Stones from the pool floor must not get up into a cleaning robot's side gears, through the gap between its bottom cover and its track. Measure outward from the body's wall and upward from the cover's underside, which runs 22 mm above the floor.

The cover's edge is 3 mm out, 215 mm long and 2.5 mm thick. The track's inner edge is 23 mm out. A turning flange starts 20 mm out and comes down to 3.3 mm at mid-length; the gear teeth inside it stay above 13 mm. On one side of the robot, the lever that drives the brush swings across the middle, up to 10 mm out, with its underside 4 mm up. Two bosses for fixing end 8 mm out, 11 mm up and 90 mm to each side of the middle, each with a 2.5 mm pilot hole. The part gets knocked by gravel and stays in chlorinated water; 20,000 a year are needed.

A strip closes most of the gap. It runs from 3.4 to 21 mm out: level with the bottom cover as far as the bosses, then sloping down until its outer edge is 5 mm below the cover's underside, still 17 mm above the floor. It clears the cover by 0.4 mm, the turning flange by 5 mm and the track by 2 mm. If it ended at 18.5 mm, it would leave 4.5 mm beside the track, and a stone of 3 or 4 mm can jam the gears. It slopes because the track's band lies about 4 mm below the cover's underside: a level strip, even one that reached 21 mm out, would let 3 mm stones in over the band, between the track's teeth. With the slope, stones over 2 mm stay out. Sand will still get through, and the gears have to live with it.

The strip is as long as the cover, 215 mm, and 2.5 mm thick (2.3 mm on the slope), which leaves 1.5 mm under the brush's lever. Polypropylene suits it because it gives under a knock instead of cracking, and pool water doesn't attack it.

Two upright lugs stand against the bosses and take 3 x 10 screws. They are 18 mm wide at the foot and 10 mm at the top, which spreads a knock into the strip. The mould parts at the lugs' inner face, and from there along the underside of the slope to its outer edge. The slope and the draft free the strip from both halves, so a plain two-plate tool with an edge gate does it.

The model, in CadQuery:

```python
"""Lower guard. Keeps stones out of the gears, between the bottom cover and the track.

X runs outward from the robot's middle, with the body's wall at 162; Z runs up from the floor, with the cover's underside at 22.
"""

import math
import cadquery as cq

THIN = 2.5
DRAFT = 0.75
SIDES = (1, -1)
BELLY_Z = 22
BOTTOM_Y = 107.5
GUARD_X, GUARD_SEAT, GUARD_SCREW_Y, GUARD_SCREW_Z = (165.4, 183), 170, 90, 33
GUARD_DROP = 5  # the outer edge hangs this far below the cover, beside the track's band


def lean(height, draft=DRAFT):
    return height * math.tan(math.radians(draft))


(x0, x1), top = GUARD_X, BELLY_Z + THIN
half = BOTTOM_Y - lean(x1 - GUARD_SEAT)
middle = (GUARD_SEAT, 0, BELLY_Z + THIN / 2)

part = (
    cq.Workplane("YZ", origin=middle)
    .rect(2 * BOTTOM_Y, THIN)
    .workplane(offset=x1 - GUARD_SEAT)
    .center(0, -GUARD_DROP)
    .rect(2 * half, THIN)
    .loft(ruled=True)
)
strip = cq.Workplane("ZY", origin=middle).rect(THIN, 2 * BOTTOM_Y).extrude(GUARD_SEAT - x0, taper=DRAFT)
part = part.union(strip)

for y in (s * GUARD_SCREW_Y for s in SIDES):
    lug = (
        cq.Workplane("YZ", origin=(GUARD_SEAT, y, 0))
        .polyline([(-9, top - 2), (9, top - 2), (5, GUARD_SCREW_Z + 5), (-5, GUARD_SCREW_Z + 5)])
        .close()
        .extrude(THIN)
        .edges("|X and >Z")
        .fillet(4)
        .faces(">X")
        .workplane(origin=(GUARD_SEAT, y, GUARD_SCREW_Z))
        .hole(3.4)
    )
    part = part.union(lug)

result = part
```
